Cage of a pool robot's lift-out filter. Datum: underside of its screwed-on rim, centre plane, front screws; X forward, Z up, in mm.

- Rim screws, 3 × 12: X 0 and −131, Y ±121.5.
- Hull opening: back to X −142, Y ±130.6. Vertical guide slots at X 0 are 2.8 wide and end at Y ±133.7.
- A net inside takes X −127.5 to −17.5, Y ±105 at the top.
- Four filter panels snap in from inside, gripping 2.15 mm between flange and barbs. Their rims are 168 high; at the top two are 217 wide and two 112.
- Floor door: top at Z −195; 4 mm pivots at X −121.5, Z −190.5, in ears just outside Y ±111. Its latch, with a 15 mm window, hooks the front at Z −177.
- Worst load: lifted full of water, 60 N.
- Chlorinated water, sun.
- 60,000 a year.

The cage is mostly holes, so it is moulded in polypropylene with 2 mm walls, the thickness that the panels' barbs grip. Four slides form the outside and its windows.

All walls lean inward toward the foot, so the basket comes free of the hull as soon as it rises. The four windows add up to about 1,080 cm², so 15 m³/h passes at only 39 mm/s.

Each corner is notched by 10 × 12 mm. The notches take the rim's screw bosses outside the debris space, and at the rear they give the door's ears a flat wall with 4.5 mm pivot holes. A full top flange ties the corners together, and a ledge round the foot stiffens the open bottom. A 2.4 mm fin in each front notch runs in the hull's slot.

The latch hooks a lug 14 mm wide and 3 mm high. With half of the 60 N about 3 mm out from the wall, it sees some 4 to 5 MPa.

CAD program (CadQuery, mm):

```python
"""Basket frame. White cage with four windows, notched corners that hold the rim's screws, and the lug for the door's latch.

X counts from the robot's front axle and Z from the pool's floor, with the basket seated: the brief's datum lies at X -152.5, Z 221.
"""

import math
import cadquery as cq

THIN = 2.0
DRAFT = 0.7
PIN_BORE = 4.5
SMALL_SCREW = 2.9
PILOT = 0.78
BASKET = (-289, -147, 128)  # at its top: from x, to x, half width
BASKET_FOOT = 26.2
BASKET_TOP = 221
BASKET_TAPER = (3.5, 1, 1.5)  # rear, front, sides
NOTCH = (10, 12)  # at its corners
RAIL, RAIL_X, RAIL_Y, RAIL_FOOT = 2.4, -152.5, 133.5, 84  # a guide fin in each front notch
RIM_SCREWS = [(-283.5, 121.5), (-152.5, 121.5)]
PANEL_Z, LONG_PANEL_HALF, SHORT_PANEL_X = (45, 218), 111, (-276.3, -160)
PANEL_LAP = 2
PANEL_TAPER = 4
DOOR_AXIS = (-274, 30.5)
LATCH_Z = 41
LATCH_HALF = 12
ACROSS = "XZ"  # sketches in side view; its Z runs to the robot's right


def slope(degrees):
    return math.tan(math.radians(degrees))


def outline(corners, grow):
    """Counterclockwise corners (x, y), moved outward by grow."""
    points = [cq.Vector(x, y) for x, y in corners]
    moved = []
    for k, point in enumerate(points):
        come = (point - points[k - 1]).normalized()
        go = (points[(k + 1) % len(points)] - point).normalized()
        tip = point + cq.Vector(come.y + go.y, -come.x - go.x) * (grow / (1 + come.dot(go)))
        moved.append((tip.x, tip.y))
    return moved


def block(x0, x1, y0, y1, z0, z1, draft=DRAFT):
    """A block in side view, drawn from z0 to z1 and narrowing by the draft on the way."""
    grow = -abs(z1 - z0) * slope(draft)
    return (
        cq.Workplane(ACROSS)
        .workplane(offset=z0)
        .center((x0 + x1) / 2, (y0 + y1) / 2)
        .rect(x1 - x0, y1 - y0)
        .workplane(offset=z1 - z0)
        .rect(x1 - x0 + 2 * grow, y1 - y0 + 2 * grow)
        .loft(ruled=True)
    )


def pilot(x, y, screw, face, floor):
    """The cored hole in which a screw forms its thread, with a lead-in."""
    r = PILOT * screw / 2
    return (
        cq.Workplane("XZ", origin=(x, y, 0))
        .polyline([(0, face), (r + 0.5, face), (r, face - 0.5), (r - (face - floor) * slope(0.5), floor), (0, floor)])
        .close()
        .revolve(360, (0, 0, 0), (0, 1, 0))
    )


def basket_plan(z, grow=0.0):
    """Rear, front and half width of the basket at a height."""
    rear, front, side = ((BASKET_TOP - z) * slope(angle) - grow for angle in BASKET_TAPER)
    return BASKET[0] + rear, BASKET[1] - front, BASKET[2] - side


def basket_form(z0, z1, grow=0.0, notch=True):
    def plan(z):
        x0, x1, y = basket_plan(z, grow)
        dx, dy = NOTCH
        half = [(x1, y - dy), (x1 - dx, y - dy), (x1 - dx - 0.2, y), (x0 + dx + 0.2, y), (x0 + dx, y - dy),
                (x0, y - dy)] if notch else [(x1, y), (x0, y)]
        corners = half + [(cx, -cy) for cx, cy in half[::-1]]
        sketch = cq.Sketch().polygon(corners + corners[:1])
        if not notch:
            sketch = sketch.vertices().fillet(5).reset()
        return sketch.moved(cq.Location((0, 0, z)))
    return cq.Workplane("XY").placeSketch(plan(z0), plan(z1)).loft(ruled=True)


def basket_walls():
    """For front, rear, left and right: the plane of the wall's outer face, with Y up it from the panel's foot, and the panel's corners."""
    low, high = PANEL_Z
    rear, front, side = BASKET_TAPER
    x0, x1, y = basket_plan(low)
    tall, narrow = high - low, LONG_PANEL_HALF - (high - low) * slope(side)
    long = [(-narrow, 0), (narrow, 0), (LONG_PANEL_HALF, tall), (-LONG_PANEL_HALF, tall)]
    a, b = SHORT_PANEL_X
    short = [(a + tall * slope(rear), 0), (b - tall * slope(front), 0), (b, tall), (a, tall)]
    return [
        (cq.Plane((x1, 0, low), (0, 1, 0), (1, 0, -slope(front))), long),
        (cq.Plane((x0, 0, low), (0, -1, 0), (-1, 0, -slope(rear))), long),
        (cq.Plane((0, y, low), (-1, 0, 0), (0, 1, -slope(side))),
         [(-u, v) for u, v in (short[1], short[0], short[3], short[2])]),
        (cq.Plane((0, -y, low), (1, 0, 0), (0, -1, -slope(side))), short),
    ]


def basket_window(plane, corners):
    grow, depth = slope(PANEL_TAPER) - PANEL_LAP, THIN + 2
    return (
        cq.Workplane(plane)
        .workplane(offset=1)
        .polyline(outline(corners, grow))
        .close()
        .workplane(offset=-depth)
        .polyline(outline(corners, grow - depth * slope(PANEL_TAPER)))
        .close()
        .loft(ruled=True)
    )


DOOR_EAR_Y = basket_plan(DOOR_AXIS[1])[2] - NOTCH[1]

front = basket_plan(LATCH_Z)[1]

frame = basket_form(BASKET_FOOT, BASKET_TOP).union(basket_form(BASKET_TOP - THIN, BASKET_TOP, notch=False))
for x, y in RIM_SCREWS:
    boss = block(x - 3.2, x + 3.2, BASKET_TOP - 15, BASKET_TOP - 1, -y - 3.2, 6.5 - y, -DRAFT)
    frame = frame.union(boss.mirror("XZ", union=True))
rail = block(RAIL_X - RAIL / 2, RAIL_X + RAIL / 2, RAIL_FOOT, BASKET_TOP - 0.5, -RAIL_Y, -108, -0.5)
frame = frame.union(rail.mirror("XZ", union=True))

frame = frame.cut(basket_form(BASKET_FOOT + THIN, BASKET_TOP + 1, -THIN))
frame = frame.cut(basket_form(BASKET_FOOT - 1, BASKET_FOOT + 3, -9))
for plane, corners in basket_walls():
    frame = frame.cut(basket_window(plane, corners))

latch = (
    cq.Workplane(ACROSS)
    .polyline([(front - 1, LATCH_Z), (front + 2.6, LATCH_Z), (front + 5, LATCH_Z + 2.2), (front + 5, LATCH_Z + 3), (front - 1, LATCH_Z + 3)])
    .close()
    .extrude(LATCH_HALF - 5, both=True)
)
frame = frame.union(latch)

for x, y in RIM_SCREWS:
    frame = frame.cut(pilot(x, y, SMALL_SCREW, BASKET_TOP, BASKET_TOP - 12.5).mirror("XZ", union=True))
pin = cq.Workplane(ACROSS).workplane(offset=DOOR_EAR_Y - 4).center(*DOOR_AXIS).circle(PIN_BORE / 2).extrude(5)
frame = frame.cut(pin.mirror("XZ", union=True))

result = frame
```
